Distance along a rail is measured by a wheel with a separate stainless steel rim, 200 mm outside, 194 mm inside and 28 mm wide. This part is the body that carries the rim and joins it to the shaft. The shaft is 14 mm in diameter there, from its tip 0.5 mm inside one edge of the rim to a shoulder 14 mm inside it, and has a 4 × 4 × 10 mm key standing 1.5 mm proud. A screw and an 18 mm washer hold the body on from that edge. The wheel is pressed on the rail with about 35 N and turns an encoder, so the rim must run true and never creep. Expect frost, sun and rain. Yearly number: 20.

Any runout here becomes a distance error, so the rim's seat and the bore are turned in one chucking, from a disc of 6061.

The seat is 194.09 mm across, 0.09 mm larger than the rim's bore. The rim goes on warm, with retaining compound. Aluminium shrinks more than stainless in frost, but 40 °C of cooling takes only about 0.05 mm of that fit, so the rim stays tight.

A 14 mm web fills the length from the rim's edge to the shaft's shoulder, so the washer clamps it, while the outer part is the full 28 mm wide to support the whole rim. Four 48 mm holes on a 104 mm circle lighten the web. The keyway is 4 mm wide and 1.8 mm deep, which leaves 0.3 mm over the key.

CAD program (build123d, mm):

```python
"""Odometer wheel."""

import math
from build123d import *

UP = (0, 0, 1)
LOW = (Align.CENTER, Align.CENTER, Align.MIN)
POINT = 0.3  # height of a drill's point over its diameter
ODO_D = 200
ODO_W = 28
ODO_RIM = 3
ODO_WEB = 14
ODO_HOLES = (4, 104, 25)
ODO_HOLE_D = 48
ODO_SEAT_D = 14
KEY = (4, 10, 2.5, 1.8)


def polar(reach, angle):
    return (reach * math.cos(math.radians(angle)), reach * math.sin(math.radians(angle)))


def ring_of(count, diameter, start=0):
    return [polar(diameter / 2, start + 360 * k / count) for k in range(count)]


def holes(d, depth, way, spots, point=False):
    """Holes from each spot along way; a blind one ends in the drill's point."""
    with Locations(*[Plane(spot, z_dir=way) for spot in spots]):
        Cylinder(d / 2, depth, align=LOW, mode=Mode.SUBTRACT)
        if point:
            with Locations((0, 0, depth)):
                Cone(d / 2, 0, POINT * d, align=LOW, mode=Mode.SUBTRACT)


def turned(*points):
    """Half section through the z axis, as radius and height."""
    return Face(Wire.make_polygon([(r, 0, z) for r, z in points]))


r, bore = ODO_D / 2 - ODO_RIM + 0.045, ODO_SEAT_D / 2  # turned to suit its rim, which goes on warm, with retaining compound
with BuildPart() as wheel:
    revolve(turned((bore, 0), (r - 1, 0), (r, 1), (r, ODO_W - 1), (r - 1, ODO_W), (r - 8, ODO_W), (r - 12, ODO_WEB), (bore + 0.5, ODO_WEB), (bore, ODO_WEB - 0.5)), Axis.Z)
    holes(ODO_HOLE_D, ODO_WEB, UP, [(*p, 0) for p in ring_of(*ODO_HOLES)])
    Box(bore + KEY[3], KEY[0], ODO_WEB, align=(Align.MIN, Align.CENTER, Align.MIN), mode=Mode.SUBTRACT)

result = wheel.part
```
